Ahead of its aileron, a small aircraft's wing is open at the back. An upright wall must close it and tie the upper skin to the lower one.

Datum: root leading edge; x outward, y aft, in mm.

- The wall's middle is at y 192. The aileron's hinge tape begins at y 194.
- It runs from a rib whose outer face is at x 417 to the wing tip at x 942.
- Between the skins' inner faces there is about 15.8 at the inboard end and 10.2 at the tip, with a straight taper to within a few tenths.
- Three ribs end against its front, at x 545, 674 and 800; their ends lean from y 190.9 at the bottom to 190.7 at the top.
- Shear at the inboard end: 136 N at most, shared with the main spar.
- Two to an aircraft, 240 a year. Dry, -10 to 45 °C.

A long, flat, bonded strip under light shear suits plywood: it glues to skins and ribs and is cut by laser with no tool. At 2 mm thick it reaches from y 191 to 193, clear of the hinge tape and 0.1 to 0.3 mm behind the ribs' ends, which glue fills.

If the web carried all 136 N alone, the shear would be 136 / (15 × 2) = 4.5 MPa, about half of what birch plywood stands. The spar takes much of it.

The web is about 15 mm high inboard and 9.5 mm at the tip. At its aft face it leaves about 0.24 mm of glue at each skin; at its front face, as the skins slope, about 0.3 mm at the lower one and 0.6 mm at the upper one. That is generous, because over half a metre a formed skin isn't quite even. The height is taken at whichever face of the web has less room, so a square laser cut fits under the sloping skin without bevelling.

It runs from x 417.1 to 941.5, just short of the rib and the tip.

The part in build123d (millimetres):

```python
"""Rear web, lying flat: x is outward from the root, y is up from the leading edge's height, and z = 0 is the wall's middle, at y 192 in the brief."""

import math
from build123d import *

SKIN = 1
WEB_INSIDE = SKIN + 0.24
RIB = 2
PANEL, ROOT_CHORD, TIP_CHORD, SWEEP = 942, 272, 175, 57
THICK, CAMBER, EDGE = 0.13, 0.035, 0.8  # parts of the chord; half the trailing edge
AILERON_IN = 418
WEB_Y = 192


def spread(a, b, count, power=1):
    """count + 1 values from a to b; a power over 1 crowds them toward a."""
    return [a + (b - a) * (k / count) ** power for k in range(count + 1)]


def foil(s):
    """Half the thickness of a unit section, at s * s of its chord."""
    return 5 * (0.2969 * s - 0.126 * s ** 2 - 0.3516 * s ** 4 + 0.2843 * s ** 6 - 0.1036 * s ** 8)


def foil_point(s, lead, trail, thickness, camber=0, edge=EDGE):
    """s runs from 1 at the trailing edge over the top to 0 at the nose, and underneath to -1."""
    return lead + (trail - lead) * s * s, math.copysign(thickness * foil(abs(s)) + edge * s * s, s) + 4 * camber * s * s * (1 - s * s)


def panel_row(span):
    lead = SWEEP * span / PANEL
    return span, lead, lead + ROOT_CHORD + (TIP_CHORD - ROOT_CHORD) * span / PANEL, 0, 1


def wing_point(row, s, inset=0):
    span, lead, trail, rise, swell = row
    before, here, after = (Vector(span, *foil_point(v, lead, trail, (trail - lead) * THICK * swell, (trail - lead) * CAMBER)) for v in (s - 1e-4, s, s + 1e-4))
    way = (after - before).normalized()
    return here + Vector(0, way.Z * inset, rise - way.Y * inset)


def wing_z(span, y, side, inset=0):
    """Height of the upper (side 1) or lower (-1) skin."""
    row = panel_row(span)
    return wing_point(row, side * math.sqrt(min(max((y - row[1]) / (row[2] - row[1]), 0), 1))).Z - side * inset


y = WEB_Y
start = AILERON_IN - 0.9
end = PANEL - 0.5

def edge(side):
    return [(x, side * min(side * wing_z(x, y + d, side, WEB_INSIDE) for d in (-RIB / 2, RIB / 2))) for x in spread(start, end, 2)]
with BuildPart() as part:
    with BuildSketch():
        Polygon(*edge(-1), *edge(1)[::-1], align=None)
    extrude(amount=RIB / 2, both=True)

result = part.part
```
